In a robot's elbow, this body joins a hollow reducer, a frameless motor and the arm's link. Depths run backward from the reducer's rear face.

- Reducer: 107 mm flange with an O-ring in its face, spigot 70 × 2.5 mm. Ten M5 screws on a 96 mm circle pass through into the link.
- Link: pilot bore of 85 mm, in a 12 mm wall. The M5 threads run right through this wall.
- Shaft seal 30 × 40 × 4, ahead of the front bearing.
- Bearing: 42 mm outside, 7 wide, from depth 8 to 15.
- Stator: 70 mm outside, from depth 16 to 50.
- End shield: seats at depth 54, with a 70 mm spigot 3 long and four M3 screws on a 77 mm circle.
- The reducer runs in an oil bath, which also covers the heads of its M5 screws. The oil must reach neither the motor nor the link's inside.
- Torque through the joint: 178 N m at the peak. The 400 W motor sheds its heat here.

Make 30 a year.

Reducer, seal, bearing, stator and end shield must share one axis, so all their seats belong in one turned piece. 6061 carries the motor's heat to the link.

An 8 mm flange, 107 mm across, is clamped between reducer and link by the ten M5 screws. At 178 N m each takes 178 / (0.048 × 10) = 371 N, by friction. A 3 mm deep recess centres the reducer's spigot, and an 84.9 mm pilot centres the housing in the link.

Behind the recess a 12 mm web holds the seal in a 40 mm seat and the bearing in a 42.04 mm seat, with a 1 mm lip between them. Oil stops at that seal, at the reducer's O-ring, and at a second O-ring in a groove on the pilot. The groove's 82 mm floor squeezes a 2 mm cord to 1.5. Oil can also creep along the ten M5 screws, whose threads open into the link, so thread lock must seal each of them.

The stator is bonded into a 70.04 mm bore, against a shoulder at depth 16. The wall round it is 7 mm thick, enough for the M3 threads in its end.

CAD program (build123d, mm):

```python
"""Motor housing 25. z = 0 is the reducer's output face; the brief's depths start at its rear face, z = -48, and run toward -z."""

import math
from collections import namedtuple
from build123d import *

PITCH = {2.5: 0.45, 3: 0.5, 4: 0.7, 5: 0.8, 6: 1.0, 8: 1.25, 10: 1.5, 12: 1.75, 16: 2.0}
CLEARANCE = {2.5: 2.9, 3: 3.4, 4: 4.5, 5: 5.5, 6: 6.6, 8: 9, 10: 11, 12: 13.5, 16: 17.5}
LEAD_IN = 0.5
PILOT_PLAY = 0.04
SPIGOT_PLAY = 0.1
Drive = namedtuple("Drive", "size length flange flange_t body circle bolts bolt bolt_length output out_circle out_bolts out_bolt out_length floor "
                            "housing stator stator_bore stator_length rotor_length shaft land rotor_seat shaft_bore tube bearing brake seal wall dowel")
MEDIUM = Drive(25, 48, 107, 10, 86, 96, 10, 5, 30, 62, 46, 8, 6, 25, 12, 84, 70, 44, 34, 22, 30, 28, 35, 25, 23, (30, 42, 7, 33.8), 20, (145, 165), 12, 5)
HOUSING_FLANGE = 8
END_SHIELD = 9
STATOR_START = 16
WEB_FRONT = 3
BEARING_FRONT = 8
OIL_SEAL = 4
O_RING = 2


def circle_of(count, diameter, z=0.0, start=0.0, down=False):
    """Places on a bolt circle about z."""
    return [Rot(0, 0, start + 360 * k / count) * Pos(diameter / 2, 0, z) * Rot(180 * down, 0, 0) for k in range(count)]


def sunk(places, depth):
    return [place * Pos(0, 0, -depth) for place in places]


def outline(corners):
    """A face in XY with these corners; a third number rounds its corner."""
    points, edges = [Vector(c[0], c[1]) for c in corners], []
    stops = []
    for k, corner in enumerate(corners):
        here, radius = points[k], corner[2] if len(corner) > 2 else 0
        back, ahead = (points[k - 1] - here).normalized(), (points[(k + 1) % len(points)] - here).normalized()
        half = math.radians(back.get_angle(ahead)) / 2
        stops.append([here + back * (radius / math.tan(half)), here + (back + ahead).normalized() * (radius / math.sin(half) - radius), here + ahead * (radius / math.tan(half))] if radius else [here])
    for stop, following in zip(stops, stops[1:] + stops[:1]):
        edges += [Edge.make_three_point_arc(*stop)] if len(stop) == 3 else []
        edges += [Edge.make_line(stop[-1], following[0])] if (stop[-1] - following[0]).length > 1e-4 else []
    return Face(Wire(edges))


def oblong(x0, y0, x1, y1, radius=0):
    return [(x0, y0, radius), (x1, y0, radius), (x1, y1, radius), (x0, y1, radius)]


def turned(profile, mode=Mode.ADD, place=Location()):
    """Feature: a profile of radius and height, revolved about the place's z."""
    add(place * Solid.revolve(Plane.XZ * outline(profile), 360, Axis.Z), mode=mode)


def sleeve(outer, inner, start, end, mode=Mode.ADD, place=Location()):
    """Feature: a cylinder or ring about the place's z."""
    turned(oblong(inner / 2, start, outer / 2, end), mode, place)


def holes(places, diameter, depth, above=0.0):
    """Feature: holes that go down each place's z."""
    add([place * Solid.make_cylinder(diameter / 2, depth + above, Plane.XY.offset(-depth)) for place in places], mode=Mode.SUBTRACT)


def tapped(places, size, depth):
    """Feature: blind threads, drilled three pitches deeper."""
    holes(places, size, depth)
    holes(places, {8: 6.8, 12: 10.2}.get(size, size - PITCH[size]), depth + 3 * PITCH[size])


def seat_z(d):
    """Where the drive's flange lies on its link."""
    return -d.length - HOUSING_FLANGE


def housing_end(d):
    return -d.length - STATOR_START - d.stator_length - 4


def brake_end(d):
    return housing_end(d) - END_SHIELD - d.brake


def bearing_places(d):
    return [Pos(0, 0, -d.length - BEARING_FRONT - d.bearing[2]), Pos(0, 0, housing_end(d) + 3 - d.bearing[2])]


def case_bolts(d):
    return circle_of(d.bolts, d.circle, -d.length + d.flange_t, 180 / d.bolts)


def brake_bolts(d):
    return circle_of(4, (d.housing + d.stator) / 2, brake_end(d), 45, down=True)


def shaft_seal(d):
    """Bore and outside of the seal between the reducer's oil and the motor."""
    return d.shaft, d.bearing[1] - 2


def pilot_groove(d):
    """Floor diameter, start and end of the groove for the O-ring between the motor housing and its link."""
    return d.housing + 1 - 1.5 * O_RING, seat_z(d) - 2.5 - 1.35 * O_RING, seat_z(d) - 2.5


d = MEDIUM
grooved = True

face, end, seat, seal = -d.length, housing_end(d), (d.bearing[1] + PILOT_PLAY) / 2, shaft_seal(d)[1] / 2
pilot, bore = (d.housing + 1 - SPIGOT_PLAY) / 2, d.stator / 2 + 0.02
front, lip, rear = face - WEB_FRONT, face - BEARING_FRONT, bearing_places(d)[0].position.Z
with BuildPart() as housing:
    turned([(seal + LEAD_IN, front), (bore, front), (bore, face - LEAD_IN), (bore + LEAD_IN, face), (d.flange / 2 - LEAD_IN, face), (d.flange / 2, face - LEAD_IN), (d.flange / 2, seat_z(d)),
            (pilot, seat_z(d)), (pilot, seat_z(d) - 8), (d.housing / 2, seat_z(d) - 9), (d.housing / 2, end + LEAD_IN), (d.housing / 2 - LEAD_IN, end), (bore + LEAD_IN, end), (bore, end + LEAD_IN),
            (bore, face - STATOR_START), (bore - 2, face - STATOR_START), (bore - 2, rear), (seat + LEAD_IN, rear), (seat, rear + LEAD_IN), (seat, lip), (seat - 2.5, lip),
            (seat - 2.5, front - OIL_SEAL), (seal, front - OIL_SEAL), (seal, front - LEAD_IN)])
    if grooved:
        sleeve(d.flange, *pilot_groove(d), Mode.SUBTRACT)
    holes(sunk(case_bolts(d), d.flange_t), CLEARANCE[d.bolt], HOUSING_FLANGE)
    tapped(sunk(brake_bolts(d), d.brake + END_SHIELD), 3, 8)

result = housing.part
```
